- Skeleton of a robot hand's palm; everything else hangs on it. 1,000 a year, indoors.
- Datum: wrist axis x = y = 0, x out of the palm, wrist deck at z 46.
- Wrist: M3 screws at x −8.5 and 2, y ±8; 2.5 mm dowels at x −2, y ±13.5.
- Four finger brackets: knuckle axes at x 2, y −32.4, −10.8, 10.8 and 32.4, z 162 (last one 161), fanned outward 2, 0, 3 and 6°. They seat at x 4.8, with a 6.8 × 2.4 mm key, 2.8 high, 28.2 to 30.6 below the knuckle, and M2.5 screws 18.9 and 24.8 below it.
- Each finger's 14 mm wide actuator has a 2.5 × 10 mm tail pin at x −6, 93.5 below its knuckle. It pushes or pulls with 1,000 N, and rarely, one at a time, with 1,900 N.
- Thumb: upright 6 mm stem at x 20, y −24, bushes 7.5 mm outside, below z 71. Its actuator's tail pin is upright at x 15.5, y 29, z 75.9.
- Palm load: 147 N at z 127.
- Shells leave 81 mm of width. They, and a liner in the pocket under the thumb, are held by M2 screws, and the heel's cover by 2.2 mm ones through the web.
- Behind the palm, a 1.5 mm steel bar, held by two M2.5 standoffs 10 mm long, shuts the tail-pin slots. Two circuit boards lie on M2 posts at x −18.8. A cable socket's solder cups reach to x −12.4 at z 53.6, into a groove in the foot.
- The thumb's lead passes through the web with its 11 × 2.8 mm plug. The thumb's return spring has a 1 mm leg in the arm.

The rods set the shape. Each pushes its tail pin and its knuckle apart at x −4 to −6, while a plate in front of the actuators has its middle at 6.5: up to 12.5 N m per finger at 1,000 N. A plain 3 mm web, 21.6 wide, would see 390 MPa, and A356 yields near 185.

So 2 mm ribs stand between the actuators, 12 mm deep behind the web. That brings the stress to about 100 MPa by a hand sum. The rare 1,900 N comes on one finger at a time, which then has the ribs on both sides to itself, and gives about as much. A pull gives the same stresses with the sign turned. A solid ledge takes the tail pins in slots, and an 8 mm wide spine leads from it into the foot.

Closed slots in the web take the bracket keys, so that screws needn't carry the push or pull. The thumb's upper bush sits in a 14 mm boss on a gusseted arm, with a thinner tube below for the lower bush.

Ribs, ledge and arm in one piece suit investment casting. Foot, bracket seats, key slots and tail-pin slots are milled, and the bores reamed, because those places set how the fingers line up.

CAD program (CadQuery, mm):

```python
"""Palm frame."""

import math
import cadquery as cq


class Drilling:
    def __init__(self, at, along, d, depth, kind="drill", sink=0):  # kind: drill, ream or tap; sink: countersink
        self.at, self.along, self.d, self.depth, self.kind, self.sink = at, along, d, depth, kind, sink


X = (1, 0, 0)
Z = (0, 0, 1)
NX = (-1, 0, 0)
NZ = (0, 0, -1)
PITCH = {1.6: 0.35, 2: 0.4, 2.5: 0.45, 3: 0.5}  # ISO coarse threads
CLEAR = {1.6: 1.8, 2: 2.2, 2.5: 2.7, 3: 3.4}
SUNK = {2: 4.5, 2.5: 5.6, 3: 6.7}  # heads of ISO 10642
LEAD_IN = 0.3  # at the mouths of bores
FAR = 60  # reach of cutting bodies
DOWEL = 2.5
DOWEL_SNUG = 2.49
DOWEL_SLIP = 2.52
KNUCKLE_X = 2
KNUCKLE_Z = 162
FINGER_PITCH = 21.6
FINGERS = {"index": (-1.5 * FINGER_PITCH, KNUCKLE_Z, 2, 30.5, "Medium"), "middle": (-0.5 * FINGER_PITCH, KNUCKLE_Z, 0, 48.5, "Long"),
           "ring": (0.5 * FINGER_PITCH, KNUCKLE_Z, -3, 55, "Medium"), "little": (1.5 * FINGER_PITCH, KNUCKLE_Z - 1, -6, 53, "Short")}
FORK_HALF = 5.5
BRACKET_FOOT = 2.8
BRACKET_SCREWS = (-18.9, -24.8)
KEY_FROM = -30.6
KEY_TO = -28.2
KEY_HALF = 3.4
KEY_PLAY = 0.04
KEY_TAPER = -25.5
ACTUATOR_TAIL = (-8, -93.5)  # from the knuckle
SWING_AXIS = (20, -24)
SWING_Z = 75.9
STEM_TO = 71
SWING_BUSH = (7.5, 3.5, 9.6, 0.8)  # outside, length, flange, flange thickness. They are bonded, and their middles lie 10 apart
SWING_BOSS_R, SWING_TUBE_R = 7, 5.3  # the arm and the thick boss lie close under the swing's rod; a tube hangs from them for the lower bush
SWING_BOSS_FROM, SWING_ARM_FROM, SWING_BOSS_TO = 57.5, 64.6, STEM_TO - SWING_BUSH[3]
SWING_ARM_ROOT, SWING_GUSSET = (-33.5, -14.5), (12.8, 60.5, 56, -30, -18)  # the arm at the web: from y, to y. Under it: front, down to z there and at the web, from y, to y
COIL_WIRE = 1
COIL_R = 6.1
COIL_START = 150
COIL_KNEE = 1.2
SWING_TAIL = (15.5, 29)
RING_DECK = 46
FOOT_SCREWS, FOOT_DOWELS = [(x, y) for x in (-8.5, 2) for y in (-8, 8)], [(-2, -13.5), (-2, 13.5)]
WEB_BACK, WEB_FRONT, BEAM_BACK, POCKET_WEB, RIB_T = 5, 8, 3.5, 6.1, 2
FRAME_OUTLINE = [(-17, RING_DECK), (17, RING_DECK), (29, 57, 3), (36, 70, 8), (36.5, 76), (37, 145.1), (25, 146.4), (22, 146.7), (-37, 146.7), (-36.5, 76), (-36, 68, 4), (-29.8, 57, 2)]
FRAME_WINDOWS = [(-1.5, 8, 78, 106), (18.5, 27, 86, 106), (-34, -26, 112, 122), (-15, -5, 112, 122), (3, 13, 112, 122), (23, 32, 112, 122)]
RAIL, RAIL_FROM = [(2.8, 36), (WEB_FRONT, 36), (WEB_FRONT, 36.9), (WEB_FRONT - 0.8, 39.6, 1.5), (2.8, 39.6)], 110  # the web's edges, inside the shell's corners
EDGE_RIB_BACK, EDGE_RIBS = -5, [[(-36.4, 68), (-38.7, 133.2), (-37.6, 134.5), (-37.9, 146.7), (-40.1, 146.7), (-40.1, 128), (-38.6, 74), (-37.2, 68)], [(29.7, 66), (38.1, 145.1), (40.1, 145.1), (31.7, 66)]]
FRAME_POCKET = (-7.5, 71.6, 109.5)  # up to y, from z, to z
FOOT, FOOT_GROOVE = (-13, 17, 53), (-5.2, 5.2, 48, 56)  # back, half width, top; the socket's cups and wires stay 1.5 clear of the groove, however it is turned
SPINE_HALF = 4  # carries the palm's bending from the ledge into the foot
THUMB_WAY, WAY_COLLAR = (-26.5, -22.7, 81.6, 94), 1.2  # passes the plug of the thumb's lead, in a collar of the pocket's liner
BEAM_FROM, RIB_FROM, RIB_TO = 125, 72, 149
LEDGE_BACK, LEDGE, LEDGE_BLOCK, NOTCH, PIN_SLOT = -7.25, (-32, 28, 60.5), (7.6, -1, 5), (2.2, -3.6), (5.8, 1.27)
BAR_T, BAR_SCREWS, STANDOFF = 1.52, [(-20, 65.5), (15, 65.5)], (10, 6, 5)
BOARD_X = LEDGE_BACK - BAR_T - STANDOFF[0]
POST_D, MAIN_POST_Z, TOUCH_POST_Z, BRIDGE_POST_Z = 4.3, 113, 123.5, 139.8
HEEL_SCREWS, PALM_SCREWS, LINER_SCREWS, WRIST_SCREWS = [(-9, 57), (16, 57)], [(12.5, 95), (31.5, 88)], [(-31, 101), (-15, 97)], [(-14, 50.2), (14, 50.2)]
TAIL_LUGS = (2.2, 4.8, 2.5)  # round the swing actuator's tail: from, to (each side of it), radius
COVER_SEAM = -14.5
BRIDGE_T = 1.5


def outline(work, corners):
    """Draws a closed wire through corners (u, v), or (u, v, radius) where they are rounded."""
    points = [cq.Vector(c[0], c[1]) for c in corners]
    ends = []
    for k, corner in enumerate(corners):
        p, before, after = points[k], points[k - 1], points[(k + 1) % len(points)]
        a, b = (before - p).normalized(), (after - p).normalized()
        half = math.acos(max(-1, min(1, a.dot(b)))) / 2
        if len(corner) < 3 or half > 1.56:
            ends.append((p, None, p))
            continue
        room = min((other - p).Length * (0.5 if len(c) > 2 else 1) for other, c in ((before, corners[k - 1]), (after, corners[(k + 1) % len(points)])))
        leg = min(corner[2] / math.tan(half), room)
        radius = leg * math.tan(half)
        ends.append((p + a * leg, p + (a + b).normalized() * (radius / math.sin(half) - radius), p + b * leg))
    last = ends[-1][2]
    work = work.moveTo(last.x, last.y)
    for start, crown, end in ends:
        if (start - last).Length > 1e-6:
            work = work.lineTo(start.x, start.y)
        if crown is not None:
            work = work.threePointArc((crown.x, crown.y), (end.x, end.y))
        last = end
    return work.close()


def box(u0, u1, v0, v1, radius=0):
    return [(u, v, radius) if radius else (u, v) for u, v in ((u0, v0), (u1, v0), (u1, v1), (u0, v1))]


def side(y, corners):
    """An outline in x and z; it extrudes toward -y."""
    return outline(cq.Workplane("XZ", origin=(0, y, 0)), corners)


def front(x, *outlines):
    """Outlines in y and z; they extrude toward +x."""
    work = cq.Workplane("YZ", origin=(x, 0, 0))
    for corners in outlines:
        work = outline(work, corners)
    return work


def plan(z, corners):
    return outline(cq.Workplane("XY", origin=(0, 0, z)), corners)


def plus(a, b):
    return (a[0] + b[0], a[1] + b[1])


def turned(point, angle):
    """A point in x and y, turned clockwise as seen from above."""
    s, c = math.sin(math.radians(angle)), math.cos(math.radians(angle))
    return (point[0] * c + point[1] * s, point[1] * c - point[0] * s)


def drill(body, holes):
    """Cuts drilled, reamed and tapped holes, with the drill's point and the countersink."""
    cutters = []
    for h in holes:
        r, core = h.d / 2, (h.d - PITCH[h.d] if h.kind == "tap" else h.d - 0.2 * (h.kind == "ream")) / 2
        mouth = [(h.sink / 2, -1), (h.sink / 2, 0), (r, h.sink / 2 - r)] if h.sink else [(r, -1)]
        point = [(core, h.depth), (core, drilled_depth(h) - 0.6 * core)] if core < r else []
        cutter = side(0, [(0, -1), *mouth, (r, h.depth), *point, (0, drilled_depth(h))]).revolve(360, (0, 0, 0), (0, 1, 0))
        cutters.append(cutter.val().moved(cq.Location(cq.Plane(origin=h.at, normal=h.along))))
    return body.cut(cq.Workplane().newObject(cutters))


def drilled_depth(h):
    """To the drill's tip."""
    if h.kind == "tap":
        return h.depth + 1.6 * PITCH[h.d] + 0.3 * (h.d - PITCH[h.d])
    return h.depth + 0.3 * h.d + 0.55 * (h.kind == "ream")


def reamed(at, along, d, depth):
    return Drilling(at, along, d, depth, "ream", round(d + 2 * LEAD_IN, 2))


def far_mouth(at, along, d):
    """The lead-in at a bore's other end."""
    return Drilling(at, along, d - 0.2, 0.5, "drill", d + 2 * LEAD_IN)


def in_palm(name, corners, base=0):
    """Points (y, z) of a finger's frame, in the palm's."""
    y, z, fan, _, _ = FINGERS[name]
    s, c = math.sin(math.radians(fan)), math.cos(math.radians(fan))
    return [(y + u * c - (base + v) * s, z + u * s + (base + v) * c, *radius) for u, v, *radius in corners]


def between(k, z):
    """The place at that height midway between the actuators of two neighbours."""
    return (round(sum(y + math.tan(math.radians(fan)) * (top - z) for y, top, fan, _, _ in list(FINGERS.values())[k:k + 2]) / 2, 1), z)


MAIN_POSTS, TOUCH_POSTS, BRIDGE_POSTS = ([between(k, z) for k in (0, 2)] for z in (MAIN_POST_Z, TOUCH_POST_Z, BRIDGE_POST_Z))
BRIDGE_X = COVER_SEAM + BRIDGE_T
SEAT_X = KNUCKLE_X + BRACKET_FOOT
SWING_HOLES = [reamed((*SWING_AXIS, SWING_BOSS_TO), NZ, SWING_BUSH[0], SWING_BOSS_TO - SWING_BOSS_FROM + 0.6), far_mouth((*SWING_AXIS, SWING_BOSS_FROM), Z, SWING_BUSH[0]),
               reamed((*SWING_TAIL, SWING_Z + TAIL_LUGS[1]), NZ, DOWEL_SLIP, 2 * TAIL_LUGS[1] + 0.6),
               Drilling((*plus(SWING_AXIS, turned((COIL_R, -COIL_KNEE), -COIL_START)), SWING_ARM_FROM), Z, COIL_WIRE + 0.4, 3.2)]
FRAME_BACK_HOLES = [*(Drilling((LEDGE_BACK, y, z), X, 2.5, 5.4, "tap") for y, z in BAR_SCREWS), *(Drilling((BOARD_X, y, z), X, 2, 4.2, "tap") for y, z in MAIN_POSTS + TOUCH_POSTS),
                    *(Drilling((BRIDGE_X, y, z), X, 2, 4, "tap") for y, z in BRIDGE_POSTS), *(Drilling((FOOT[0], y, z), X, 2, 5.2, "tap") for y, z in WRIST_SCREWS),
                    *(Drilling((WEB_BACK, y, z), X, 2.4, 3.3) for y, z in HEEL_SCREWS)]
FRAME_FRONT_HOLES = [*(Drilling((WEB_FRONT, y, z), NX, CLEAR[2.5], WEB_FRONT - SEAT_X + 0.3, "drill", SUNK[2.5]) for name in FINGERS for y, z in in_palm(name, [(0, v) for v in BRACKET_SCREWS])),
                     *(Drilling((WEB_FRONT, y, z), NX, 2, 4.8, "tap") for y, z in BRIDGE_POSTS), *(Drilling((WEB_FRONT, y, z), NX, 2, 4.8, "tap") for y, z in PALM_SCREWS),
                     *(Drilling((POCKET_WEB, y, z), NX, 2, 4.8, "tap") for y, z in LINER_SCREWS)]
FRAME_FOOT_HOLES = [*(Drilling((x, y, RING_DECK), Z, 3, FOOT[2] - RING_DECK + 1.1, "tap") for x, y in FOOT_SCREWS), *(reamed((x, y, RING_DECK), Z, DOWEL_SNUG, FOOT[2] - RING_DECK + 0.6) for x, y in FOOT_DOWELS)]
SEAT = [(way * y, z, 2.1) for way in (1, -1) for y, z in [(FORK_HALF + 0.12, -10), (FORK_HALF + 0.12, KEY_TAPER - 1), (KEY_HALF + 0.2, KEY_FROM)][::way]]
KEY_SLOT = box(-KEY_HALF - 1.1, KEY_HALF + 1.1, KEY_FROM - KEY_PLAY, KEY_TO, 1.1)
TAIL_SLOT = box(-PIN_SLOT[0], PIN_SLOT[0], -PIN_SLOT[1], PIN_SLOT[1], 1)
TAIL_NOTCH = box(-NOTCH[0], NOTCH[0], NOTCH[1], 10, 1)


def thumb_way(more=0):
    y0, y1, z0, z1 = THUMB_WAY
    return box(y0 - more, y1 + more, z0 - more, z1 + more, 1.5 + more)


def ledge_outline():
    """Its top lies square to each actuator."""
    (half, low, high), tail = LEDGE_BLOCK, ACTUATOR_TAIL[1]
    top = [p for name in FINGERS for p in in_palm(name, [(-half, high, 1), (half, high, 1)], tail)]
    y0, y1, bottom = LEDGE
    return [(y0, bottom, 2), *in_palm("index", [(-half, low, 2)], tail), *top, *in_palm("little", [(half, low, 2)], tail), (y1, bottom, 2)]


def make_palm_frame():
    (x, y), r = SWING_AXIS, SWING_BOSS_R
    frame = front(WEB_BACK, FRAME_OUTLINE, *(box(*window, 3) for window in FRAME_WINDOWS)).extrude(WEB_FRONT - WEB_BACK)
    frame = frame.union(front(BEAM_BACK, [(-36.9, BEAM_FROM), (36.9, BEAM_FROM), *FRAME_OUTLINE[5:9]]).extrude(WEB_BACK - BEAM_BACK))
    for edge, top in (FRAME_OUTLINE[5], FRAME_OUTLINE[8]):
        frame = frame.union(plan(RAIL_FROM, [(u, math.copysign(v, edge), *radius) for u, v, *radius in RAIL]).extrude(top - RAIL_FROM))
    frame = frame.union(front(BEAM_BACK, box(-36.5, FRAME_POCKET[0] + 2, FRAME_POCKET[1] - 2, FRAME_POCKET[2] + 1.5)).extrude(WEB_BACK - BEAM_BACK))
    frame = frame.union(front(BEAM_BACK, [(-35, 68), (-36.8, 68), (-38, 74), (-39, RAIL_FROM + 1), (-35, RAIL_FROM + 1)]).extrude(POCKET_WEB - BEAM_BACK))
    frame = frame.union(front(EDGE_RIB_BACK, *EDGE_RIBS).extrude(POCKET_WEB - EDGE_RIB_BACK))
    frame = frame.cut(front(POCKET_WEB, box(-FAR, *FRAME_POCKET, 3)).extrude(3))
    frame = frame.union(plan(RING_DECK, box(FOOT[0], WEB_FRONT, -FOOT[1], FOOT[1])).extrude(FOOT[2] - RING_DECK))
    frame = frame.union(front(LEDGE_BACK, ledge_outline()).extrude(WEB_BACK - LEDGE_BACK + 0.5))
    frame = frame.union(front(LEDGE_BACK, box(-SPINE_HALF, SPINE_HALF, FOOT[2] - 1, LEDGE[2] + 1)).extrude(WEB_BACK - LEDGE_BACK + 0.5))
    for k in range(3):
        (y0, z0), (y1, z1) = between(k, RIB_FROM), between(k, RIB_TO)
        rib = [(y0 - RIB_T / 2, z0), (y0 + RIB_T / 2, z0), (y1 + RIB_T / 2, z1, 0.9), (y1 - RIB_T / 2, z1, 0.9)]
        frame = frame.union(front(LEDGE_BACK, rib).extrude(WEB_BACK - LEDGE_BACK + 0.5))
    for places, top in ((MAIN_POSTS + TOUCH_POSTS, BOARD_X), (BRIDGE_POSTS, BRIDGE_X), (PALM_SCREWS + LINER_SCREWS, 2.2)):
        frame = frame.union(cq.Workplane("YZ", origin=(top, 0, 0)).pushPoints(places).circle(POST_D / 2).extrude(WEB_BACK - top + 0.5))
    arm = [(WEB_FRONT - 1, SWING_ARM_ROOT[0]), (x - r, y - r, 3 * r), (x + r, y - r, r), (x + r, y + r, r), (x - r, y + r, 3 * r), (WEB_FRONT - 1, SWING_ARM_ROOT[1])]
    frame = frame.union(plan(SWING_ARM_FROM, arm).extrude(SWING_BOSS_TO - SWING_ARM_FROM))
    frame = frame.union(cq.Workplane("XY", origin=(x, y, SWING_BOSS_FROM)).circle(SWING_TUBE_R).extrude(SWING_ARM_FROM - SWING_BOSS_FROM))
    face, knee, toe, y0, y1 = SWING_GUSSET
    gusset = [(WEB_FRONT - 1, toe), (WEB_FRONT, toe), (face, knee, 2), (face, SWING_ARM_FROM), (WEB_FRONT - 1, SWING_ARM_FROM)]
    frame = frame.union(side(y1, gusset).extrude(y1 - y0))
    (x, y), (start, end, r) = SWING_TAIL, TAIL_LUGS
    lugs = [(WEB_FRONT - 1, y - r - 4), (x - r - 1.5, y - r, 4), (x + r, y - r, r), (x + r, y + r + 1, r), (WEB_FRONT - 1, y + 7)]
    frame = frame.union(plan(SWING_Z - end, lugs).extrude(2 * end))
    frame = frame.cut(front(WEB_FRONT + 2, box(y - r - 5, y + 10, SWING_Z - start, SWING_Z + start)).extrude(20))
    frame = frame.cut(front(LEDGE_BACK, *(in_palm(name, TAIL_NOTCH, ACTUATOR_TAIL[1]) for name in FINGERS)).extrude(5.5))
    frame = frame.cut(front(FOOT[0], box(*FOOT_GROOVE, 1.5)).extrude(LEDGE_BACK - FOOT[0]))
    frame = frame.cut(front(BEAM_BACK, thumb_way(WAY_COLLAR + 0.25)).extrude(WEB_FRONT - BEAM_BACK))
    frame = frame.cut(front(SEAT_X, *(in_palm(name, SEAT) for name in FINGERS)).extrude(-2))
    frame = frame.cut(front(BEAM_BACK, *(in_palm(name, KEY_SLOT) for name in FINGERS)).extrude(WEB_FRONT - BEAM_BACK))
    frame = frame.cut(front(LEDGE_BACK, *(in_palm(name, TAIL_SLOT, ACTUATOR_TAIL[1]) for name in FINGERS)).extrude(DOWEL))
    return drill(frame, SWING_HOLES + FRAME_BACK_HOLES + FRAME_FRONT_HOLES + FRAME_FOOT_HOLES)


result = make_palm_frame()
```
